Closing the sound hand presses a wide key across the palm, which commands a therapy glove on the other hand. Fingers land anywhere on it.

Datum: middle of the sensor's underside, Z out of the palm, X along the key.

- The cover's roof runs from z = 8.3 to 9.3, with a window of 46.4 × 15.4 mm, corners 2.2 mm. The key must be easy to feel above it and must not fall out.
- Inside, the cover is at least 17.8 mm wide. Screw posts begin at x = ±26.
- The switch's button is at x = 1, its top at z = 6.8. It closes after 0.25 mm at 1.5 N. A soft pad, 6 mm wide and 2 mm thick, goes between it and the key, with 0.2 mm of free play.
- A hard grip must not crush the switch. The board's face is at z = 2.5 and is free at x = 0, y = ±7.5.
- A battery clip reaches z = 6.35 from x = -22.6 to -5.8.
- 20,000 a year.

Fingers may press one end only, so the key floats under the roof instead of turning on a hinge. A flange 1.3 mm wide keeps it in the window. Pressed at one end, it pivots on the flange at the other. The switch needs 0.2 + 0.25 = 0.45 mm, for which the end over the battery drops 0.94 mm; there is 1.05 mm above the clip.

The crown is 46 × 15 mm, with 0.2 mm of play all round, and stands 0.9 mm above the roof. The ceiling inside is at z = 9, which gives the pad its 0.2 mm of free play.

Two feet reach down to 1 mm above the board. In an even, hard grip they land there and keep the load off the switch, 0.05 mm before the key would meet the clip, while the pad takes up the last 0.55 mm. A few newtons more bend the key's end through that 0.05 mm, and the clip then shares the load. The crown can then sink 0.1 mm below the roof's face. Pressed hard over the battery alone, the key lands on the clip instead, after the switch has closed.

A press along one long side sets the feet's length. The key then pivots on the far flange, 8.8 mm from the switch's middle, and the near foot is 16.8 mm from that pivot. Feet that ended 0.8 mm above the board would land when the key had dropped only 0.8 × 8.8 / 16.8 = 0.42 mm over the switch, 0.03 mm too little, and a light touch could be missed. At 1 mm they allow 1 × 8.8 / 16.8 = 0.52 mm, which is 0.07 mm more than the switch needs.

It is moulded in ABS, hollow under a 1.2 mm top so that it doesn't sink. Hollow and feet are formed from below, without slides.

The part in build123d (millimetres):

```python
"""Sensor key. Pressed at one end, it pivots on its flange at the other and still closes the switch."""

from build123d import *

DRAFT, ROOT_R = 1, 0.5  # of mouldings; ROOT_R rounds their inside corners
SENSOR_H = 9.3
SENSOR_FLOOR = 1.5
SENSOR_ROOF = 1
BOARD_T = 1
BOARD_Z = SENSOR_FLOOR
SWITCH_H = 4.3
PAD_H = 2
PAD_GAP = 0.2
KEY_TRAVEL = 1  # at 0.8 a foot would land before a press along one long side closes the switch
KEY_L = 46
KEY_W = 15
KEY_R = 2
KEY_T = 1.2
FLANGE_W = 1.3
FLANGE_T = 0.9
KEY_FOOT = 5
KEY_Z = BOARD_Z + BOARD_T + SWITCH_H + PAD_GAP + PAD_H

flange = SENSOR_H - SENSOR_ROOF
with BuildPart() as key:
    with BuildSketch(Plane.XY.offset(flange)):
        RectangleRounded(KEY_L + 2 * FLANGE_W, KEY_W + 2 * FLANGE_W, KEY_R + FLANGE_W)
    extrude(amount=-FLANGE_T)
    with BuildSketch(Plane.XY.offset(flange)):
        RectangleRounded(KEY_L, KEY_W, KEY_R)
    extrude(amount=KEY_Z + KEY_T - flange, taper=DRAFT)
    fillet(key.edges().group_by(Axis.Z)[-1], 0.6)
    with BuildSketch(Plane.XY.offset(KEY_Z)):
        RectangleRounded(KEY_L - 2 * KEY_T, KEY_W - 2 * KEY_T, KEY_R - KEY_T)
    extrude(amount=flange - FLANGE_T - KEY_Z, taper=-DRAFT, mode=Mode.SUBTRACT)
    fillet(key.faces().filter_by(Plane.XY).sort_by(Axis.Z)[-2].edges(), ROOT_R)
    # Two feet stop it on the board, so that a hard grip doesn't crush the switch.
    with BuildSketch(Plane.XY.offset(flange - FLANGE_T)):
        with GridLocations(0, KEY_W, 1, 2):
            Rectangle(KEY_FOOT, KEY_T)
    extrude(amount=BOARD_Z + BOARD_T + KEY_TRAVEL + FLANGE_T - flange, taper=DRAFT)

result = key.part
```
